Needed 20,000 times a year, this cap closes a small stepper motor's rear and seats its encoder 8 mm behind the 20 mm square stator stack, the datum. The cap centres on an 11.85 mm bore, in which the rotor ends 1.56 mm short of the stack's rear face. It holds a 9 mm bearing (0.74 to 4.74 mm), an 8.8 mm shim, nominally 0.5 mm thick and chosen at assembly from 0.2 to 0.8 mm to take up the stacks' scatter, and a 7.9 mm wave washer, 0.46 mm high at working load. The winding's end reaches 3.9 mm, between octagons 12.7 and 17.6 mm across flats. A circuit board leaves through one side at 3.9 to 4.7 mm, on posts 11.7 mm wide overall, with peg heads up to 5.05 mm; a 20 N tug may lever its two wings rearward, which lie 6.4 to 8.7 mm out on the diagonals beside that exit. A plug holder's tongue, 8.8 × 1.2 mm, sits behind it on two 1.2 mm pegs, 7.9 mm out and 5 mm apart. Four M2 tie screws on a 16 mm square have 3.5 × 1.3 mm heads, partly under the encoder's 20 mm cover. The encoder brings a 6.47 mm spigot and two M1.6 screws, 7.2 mm out on a diagonal.

So many pockets and steps suit a die casting, here A380, turned on both sides, then drilled and tapped. An 11.84 mm register centres it in the stack.

The bearing pocket is 5.3 mm deep, which leaves 0.06 mm behind the shim. The washer lies in a recess 0.4 mm deeper, so a hard push on the shaft lands the shim on the recess's rim and spares the washer.

The hollow is 5.2 mm deep. Two pads, 4 mm wide, rise from its floor to the board's rear face and back the board when the lead levers it. The side notch has a deeper step at 6.9 mm for the tongue. That leaves 1.1 mm of metal, countersunk so that the melted pegs end below the encoder's seat.

The corners are cut back 1.5 mm, which puts the screw heads 0.2 mm under the cover. A 6.5 mm hole takes the spigot.

The model, in FreeCAD:

```python
"""Rear cap."""

import FreeCAD as App
import Part
from FreeCAD import Vector
from math import cos, radians, sin, tan

FRAME = 20
BODY_L = 42
HOLE_SQUARE = 16
M1_6 = 1.6
M2_CLEAR, M1_6_CLEAR = 2.2, 1.8
LEAD_IN = 0.3
EDGE = 0.2
SHEET = 0.36
STATOR_SHEETS = 80
STACK_L = STATOR_SHEETS * SHEET
POLES = 8
POLE_PITCH = 360 / POLES
ROTOR_D, AIR_GAP = 11.7, 0.075
STATOR_BORE = ROTOR_D + 2 * AIR_GAP
BEARING_D = 9
WAVE_RECESS_D, WAVE_RECESS = 8.1, 0.4  # a push on the shaft lands the shim on this recess's rim after 0.06, with the washer at 1150 MPa
FRONT_L = 5.2
REAR_L = BODY_L - FRONT_L - STACK_L
CAP_R = 2
DRAFT_OUT, DRAFT_IN = 1, 2
ROOM, ROOM_R, CAST_R = 8.99, 0.6, 0.5  # octagon round the coil ends, from the axis
REAR_ROOM_DEEP = 5.2
BOSS_D = 12.2
REGISTER_D, REGISTER_H = STATOR_BORE - 0.01, 1.1  # centres the cap in the honed bore
POCKET_DEEP, REAR_HOLE = 5.3, 6.5
CORNER_R, CORNER_DEEP = 2.5, 1.5  # room for the tie screws' heads
BOARD_NOTCH_W, TONGUE_NOTCH_W, NOTCH_END, TONGUE_DEEP = 11.9, 9.2, 6.7, 6.9
PAD_W = 4  # two pads back the winding board's wings when the leads are pulled toward the motor's front
HEADER_PROUD = 4.5
WINDING_BOARD_AT, WINDING_BOARD_T = 3.9, 0.8  # behind the stack
HOLDER_PEG_AT = (-7.9, 2.5)
HOLDER_PEG_HOLE = 1.4
HOLDER_SINK_D = 2.4
BASE_SCREW_R = 7.2
BASE_SCREW_ANGLE = 45
UP, DOWN = Vector(0, 0, 1), Vector(0, 0, -1)


def polar(r, angle):
    return r * cos(radians(angle)), r * sin(radians(angle))


def both_sides(x, y):
    return [(x, y), (x, -y)]


def slope(height, draft):
    return height * tan(radians(draft))


TIE_HOLES = [(x * HOLE_SQUARE / 2, y * HOLE_SQUARE / 2) for x, y in ((1, 1), (-1, 1), (-1, -1), (1, -1))]
BASE_SCREWS = [polar(BASE_SCREW_R, BASE_SCREW_ANGLE + turn) for turn in (0, 180)]


def rounded_square(size, r, z):
    """A wire round the z axis."""
    half = size / 2
    flat = half - r
    mid = flat + r * cos(radians(45))
    side = [
        Part.LineSegment(Vector(half, -flat, z), Vector(half, flat, z)).toShape(),
        Part.Arc(Vector(half, flat, z), Vector(mid, mid, z), Vector(flat, half, z)).toShape(),
    ]
    return Part.Wire([e.rotated(Vector(0, 0, 0), UP, turn) for turn in (0, 90, 180, 270) for e in side])


def rectangle(x_min, x_max, width, z):
    """The corners of a rectangle centred on the x axis."""
    return [Vector(x, y, z) for x, y in ((x_min, -width / 2), (x_max, -width / 2), (x_max, width / 2), (x_min, width / 2))]


def octagon(flat, z):
    """The corners of an octagon, its flats that far from the axis."""
    r = flat / cos(radians(POLE_PITCH / 2))
    return [Vector(*polar(r, (i + 0.5) * POLE_PITCH), z) for i in range(POLES)]


def frustum(low, high):
    """A flat-sided solid between two outlines with as many corners."""
    outlines = [low[::-1], high]
    for i in range(len(low)):
        outlines.append([low[i - 1], low[i], high[i], high[i - 1]])
    faces = [Part.Face(Part.makePolygon(points + points[:1])) for points in outlines]
    return Part.makeSolid(Part.makeShell(faces))


def cap_body(length):
    """The drafted square."""
    drawn_in = slope(length, DRAFT_OUT)
    low = rounded_square(FRAME, CAP_R, 0)
    high = rounded_square(FRAME - 2 * drawn_in, CAP_R - drawn_in, length)
    return Part.makeLoft([low, high], True, True)


def coil_room(deep):
    """The ring-shaped hollow round the bearing boss."""
    drawn_in = slope(deep, DRAFT_IN)
    room = frustum(octagon(ROOM, 0), octagon(ROOM - drawn_in, deep))
    room = room.makeFillet(ROOM_R, [e for e in room.Edges if abs(e.CenterOfMass.z - deep / 2) < 1e-3])
    room = room.cut(Part.makeCone(BOSS_D / 2, BOSS_D / 2 + drawn_in, deep))
    top = max(room.Faces, key=lambda f: f.CenterOfMass.z)
    return room.makeFillet(CAST_R, top.Edges)


def rear_room():
    """The rear cap's hollow, less the pads behind the winding board's wings."""
    top = WINDING_BOARD_AT + WINDING_BOARD_T
    grown = slope(REAR_L - top, 10)
    middle, length = (BOSS_D / 2 + ROOM) / 2, ROOM - BEARING_D / 2
    x_min, x_max = middle - length / 2, middle + length / 2
    pad = frustum(
        rectangle(x_min, x_max, PAD_W, top),
        rectangle(x_min - grown, x_max + grown, PAD_W + 2 * grown, REAR_L),
    )
    room = coil_room(REAR_ROOM_DEEP)
    for angle in (180 - POLE_PITCH, 180 + POLE_PITCH):
        room = room.cut(pad.rotated(Vector(0, 0, 0), UP, angle))
    return room


def header_notch():
    """The way out for the winding board, with a deeper step for the holder's tongue."""
    steps = []
    for width, deep in ((BOARD_NOTCH_W, REAR_ROOM_DEEP), (TONGUE_NOTCH_W, TONGUE_DEEP)):
        drawn_in = slope(deep, DRAFT_IN)
        end = NOTCH_END - drawn_in if deep == TONGUE_DEEP else BOSS_D / 2 + 0.02
        outer = end + HEADER_PROUD + 1
        steps.append(frustum(
            rectangle(-outer, -end, width + 2 * drawn_in, 0),
            rectangle(-outer + drawn_in, -end - drawn_in, width, deep),
        ))
    return steps[0].fuse(steps[1]).removeSplitter()


def corner_reliefs():
    size = FRAME - HOLE_SQUARE + 2 * CORNER_R
    grown = slope(CORNER_DEEP, DRAFT_IN)
    low = rounded_square(size, CORNER_R, REAR_L - CORNER_DEEP)
    high = rounded_square(size + 2 * grown, CORNER_R + grown, REAR_L)
    relief = Part.makeLoft([low, high], True, True).translated(Vector(FRAME / 2, FRAME / 2, 0))
    return [relief.rotated(Vector(0, 0, 0), UP, turn) for turn in (0, 90, 180, 270)]


def through_hole(d, x=0, y=0):
    return Part.makeCylinder(d / 2, REAR_L + REGISTER_H + 2, Vector(x, y, -REGISTER_H - 1))


def countersunk_hole(d, sink_d, deep, x, y):
    """A hole down from the rear face with a 90 degree countersink."""
    at = Vector(x, y, REAR_L)
    hole = Part.makeCylinder(d / 2, deep, at, DOWN)
    return hole.fuse(Part.makeCone(sink_d / 2, d / 2, (sink_d - d) / 2, at, DOWN))


def rim(part, d, z):
    """The round edge of that diameter at that height."""
    return [
        e for e in part.Edges
        if isinstance(e.Curve, Part.Circle)
        and abs(2 * e.Curve.Radius - d) < 1e-3
        and (e.Curve.Center - Vector(0, 0, z)).Length < 1e-3
    ]


cap = cap_body(REAR_L)
for hollow in [rear_room(), header_notch()] + corner_reliefs():
    cap = cap.cut(hollow)
cap = cap.fuse(Part.makeCylinder(REGISTER_D / 2, REGISTER_H, Vector(0, 0, -REGISTER_H))).removeSplitter()
cap = cap.cut(Part.makeCylinder(BEARING_D / 2, POCKET_DEEP + REGISTER_H, Vector(0, 0, -REGISTER_H)))
cap = cap.cut(Part.makeCylinder(WAVE_RECESS_D / 2, WAVE_RECESS, Vector(0, 0, POCKET_DEEP)))
cap = cap.cut(through_hole(REAR_HOLE))
for x, y in TIE_HOLES:
    cap = cap.cut(through_hole(M2_CLEAR, x, y))
for x, y in BASE_SCREWS:
    cap = cap.cut(countersunk_hole(M1_6, M1_6_CLEAR, REAR_L - WINDING_BOARD_AT, x, y))
for x, y in both_sides(*HOLDER_PEG_AT):
    cap = cap.cut(countersunk_hole(HOLDER_PEG_HOLE, HOLDER_SINK_D, REAR_L - TONGUE_DEEP, x, y))
cap = cap.removeSplitter()
cap = cap.makeChamfer(EDGE, rim(cap, REGISTER_D, -REGISTER_H))
cap = cap.makeChamfer(LEAD_IN, rim(cap, BEARING_D, -REGISTER_H) + rim(cap, REAR_HOLE, REAR_L))

result = cap
Part.show(result)
```
